Four of these carry a drawer cabinet whose underside is 103 mm above the floor, which makes 8,000 a year. Each one stands in a hollow corner post of 0.6 mm sheet, with 20.8 mm of room between the post's two side faces. The post has 4.5 mm screw holes in one face, at 9, 28 and 242 mm above the cabinet's underside, and M4 screws through them must pull the part flat against that face. A bought M6 levelling foot goes in the lower end by means of a standard threaded insert; foot and insert flange together take up 10 mm above the floor. When the cabinet is dragged, the foot sees 80 N sideways at floor level.

Square tube of 20 x 20 x 1 mm in S235 fits the post's 20.8 mm and takes a stock insert, so no foot plate has to be welded on. At 350 mm long it reaches 257 mm into the post, 15 mm past the highest screw.

Bending is greatest at the lowest screw, 112 mm above the floor: 80 x 112 = 8,960 N·mm. With the screw hole taken out, the section modulus is about 340 mm³, so the stress is 26 MPa. The 1 mm wall is ample.

A 1 mm wall is too thin to tap for M4, so each hole takes a blind rivet nut. The holes are 6 mm, countersunk to 7 mm, and the nut's head lies flush so that the tube can seat against the post. They are drilled in one wall only, in a jig, after sawing. The nuts are set after powder coating.

CAD program (FreeCAD, mm):

```python
"""Leg. z = 0 is its lower end, 10 mm above the floor; CASE_Z, FLOOR_Z and LEG_SCREW_Z are heights above the floor."""

import FreeCAD as App
import Part
from FreeCAD import Vector

RIVET_NUT_D = 6
RIVET_NUT_HEAD = 7
RAIL_H = 19
CASE_Z = 103  # underside of the case
FLOOR_Z = CASE_Z + RAIL_H
LEG, LEG_R = 20, 2
LEG_WALL, LEG_L = 1, 350
LEG_SCREW_Z = (CASE_Z + 9, FLOOR_Z + 9, LEG_L - 5)  # the second heads show beside the lowest drawer
FOOT_H = 10


def rounded_bar(side, radius):
    bar = Part.makeBox(side, side, LEG_L, Vector(-side / 2, -side / 2, 0))
    upright = [e for e in bar.Edges if abs(e.Length - LEG_L) < 1e-6]
    return bar.makeFillet(radius, upright)


leg = rounded_bar(LEG, LEG_R).cut(rounded_bar(LEG - 2 * LEG_WALL, LEG_R - LEG_WALL))

inward = Vector(-1, 0, 0)
for z in LEG_SCREW_Z:
    pos = Vector(LEG / 2, 0, z - FOOT_H)
    leg = leg.cut(Part.makeCylinder(RIVET_NUT_D / 2, 2 * LEG_WALL, pos, inward))
    # 90 degree countersink
    leg = leg.cut(Part.makeCone(RIVET_NUT_HEAD / 2, 0, RIVET_NUT_HEAD / 2, pos, inward))

result = leg
Part.show(result)
```
